- Closes the seam at a robot arm's elbow, between the fixed housing and the turning link, against dust and cleaning fluid.
- Datum: the end face of the housing; plus is toward the link.
- Housing: 92 mm outside, with a recess in its end 89 mm across and 3 mm deep.
- Turning flange: 84.95 mm across, from +1 mm outward. An O-ring of 85 by 1.5 mm must run on it.
- The turning link's mouth, also 92 mm outside, begins at +4 mm and must not rub.
- The gear unit behind, 80 mm across, has to come out for service with this part in place.
- No load but the seal's friction; up to 90° per second.
- Visible from all sides. 200 a year.

The ring only holds a seal and fills a visible gap, so plastic is enough. It is turned from grey ABS tube: the colour goes right through, and a lathe cuts the inner groove that a simple mould could not release.

A spigot of 88.9 mm enters the housing's recess and centres the ring while it is glued. Outside, the ring matches the housing's 92 mm and ends 0.5 mm before the link.

The bore is 85.6 mm. It clears the turning flange by 0.3 mm all round and lets the 80 mm gear unit pass, so the glued ring never has to come off.

The groove is 1.8 mm wide and 87.55 mm across. That leaves 1.3 mm for a 1.5 mm cord, a squeeze of 13 %: enough to seal against wiping, with little drag. Behind the groove 2.2 mm of wall remains.

The model, in CadQuery:

```python
"""Large ring. The housing's end face, the datum, is at z = 21 (LIP_Z); +z is toward the link."""

import cadquery as cq

MOUTH_Z = 25
LIP_Z = 21
RIM_Z = 22
SEAL_DEPTH = 1.3
shell, play, land = 92, 0.05, 85

SEAL_Z, SEAL_W = RIM_Z + 0.1, 1.8  # the O-ring's groove in the seam ring

r, top = shell / 2, MOUTH_Z - 0.5
inner, groove = land / 2 + 0.3, (land - play) / 2 + SEAL_DEPTH

ring = (
    cq.Workplane("XZ")
    .polyline([
        (inner, LIP_Z - 2.5),
        (r - 1.55 - 0.3, LIP_Z - 2.5),
        (r - 1.55, LIP_Z - 2.5 + 0.3),
        (r - 1.55, LIP_Z),
        (r, LIP_Z),
        (r, top - 0.5),
        (r - 0.5, top),
        (inner, top),
        (inner, SEAL_Z + SEAL_W),
        (groove, SEAL_Z + SEAL_W),
        (groove, SEAL_Z),
        (inner, SEAL_Z),
    ])
    .close()
    .revolve(360, (0, 0, 0), (0, 1, 0))
)

result = ring
```
